- Intermediate gear in the side brush drive of a robot vacuum. Two per robot make 100,000 a year.
- Driven by a brass pinion on the motor: 9 teeth, module 0.5, profile shift +0.45, centre distance 17.25 mm, 6,000 rpm.
- Drives a nylon gear: 60 teeth, module 0.5, shift -0.45, centre distance 17.5 mm, 150 rpm, 0.1 N m at stall.
- Turns on a fixed 2 mm steel pin. Datum: the lower thrust face on that pin; the upper one is 6.85 mm above.
- The nylon gear's teeth lie at 0.25 to 3.65 mm, the brass pinion's at 3.85 to 7.45 mm.
- Greased for life, in a closed case.

The centre distances settle the teeth. At module 0.5 the first gives 69 teeth in all, so 60 here; the second gives 70, so 10 here. That makes two steps of 6.67 and 6, or 40:1.

Wheel and pinion are one acetal moulding, so no joint has to carry torque. Acetal runs well against both brass and nylon. At stall the small teeth carry 0.1 / 0.015 = 6.7 N over 3.4 mm, about 13 MPa at the root.

Ten teeth would be undercut without correction. A shift of +0.45 avoids that and leaves 1 mm of wall between root and bore. The wheel takes -0.45, so both centre distances stay standard.

The wheel is 2.6 mm wide. The whole gear is 6.5 mm long, with 0.35 mm of end play. The bore is 2.15 mm for free running, with a lead-in at the wheel's face. The gate also lies on that face, clear of the teeth.

CAD program (CadQuery, mm):

```python
"""Middle brush gear, as it lies in its case: z = 0 is the case's underside, and the lower thrust face is at z = 1.75."""

import math
import cadquery as cq

PIN_BORE = 2.15
BACKLASH = 0.18  # in modules
LEAD_IN = 0.3  # at the mouths of seats and bores
SIDE_STAGES, SIDE_SHIFT = [(0.5, 9, 60), (0.5, 10, 60)], 0.45
SIDE_LEVELS = [(5.8, 8.4), (2, 5.4)]


def polar(r, angle):
    return r * math.cos(math.radians(angle)), r * math.sin(math.radians(angle))


def teeth(z, module, count, shift=0.0, turn=0.0):
    """The outline of a 20 degree involute spur gear, a tooth pointing along x, then turned."""
    pitch, pressure = module * count / 2, math.radians(20)
    base, root, tip = pitch * math.cos(pressure), pitch - module * (1.25 - shift), pitch + module * (0.95 + shift)
    involute = lambda a: math.tan(a) - a
    half = lambda r: math.degrees((math.pi / 2 + 2 * shift * math.tan(pressure) - BACKLASH / 2) / count + involute(pressure) - involute(math.acos(min(base / r, 1))))
    foot = base if base > root + 0.1 * module else root
    middle = (foot + tip) / 2
    at = lambda k, r, way: polar(r, turn + 360 * k / count + way * half(r))

    wire = cq.Workplane("XY", origin=(0, 0, z)).moveTo(*at(0, root, -1))
    for k in range(count):
        if k > 0:
            wire = wire.lineTo(*at(k, root, -1))
        if foot > root:
            wire = wire.lineTo(*at(k, foot, -1))
        wire = (
            wire.threePointArc(at(k, middle, -1), at(k, tip, -1))
            .lineTo(*at(k, tip, 1))
            .threePointArc(at(k, middle, 1), at(k, foot, 1))
        )
        if foot > root:
            wire = wire.lineTo(*at(k, root, 1))
    return wire.close()


def toothing(module, count, shift, z0, z1, tooth=None, gap=None):
    """Teeth from z0 to z1, with a tooth or a gap at the bearing given."""
    return teeth(z0, module, count, shift, tooth if gap is None else gap + 180 / count).extrude(z1 - z0)


(module, _, count), (next_module, next_count, _) = SIDE_STAGES
(low, high), (bottom, _) = SIDE_LEVELS

gear = (
    toothing(module, count, -SIDE_SHIFT, low, high, gap=0)
    .union(toothing(next_module, next_count, SIDE_SHIFT, bottom - 0.1, low, tooth=180))
    .faces(">Z")
    .workplane(origin=(0, 0, high))
    .cskHole(PIN_BORE, PIN_BORE + 2 * LEAD_IN, 90)
)

result = gear
```
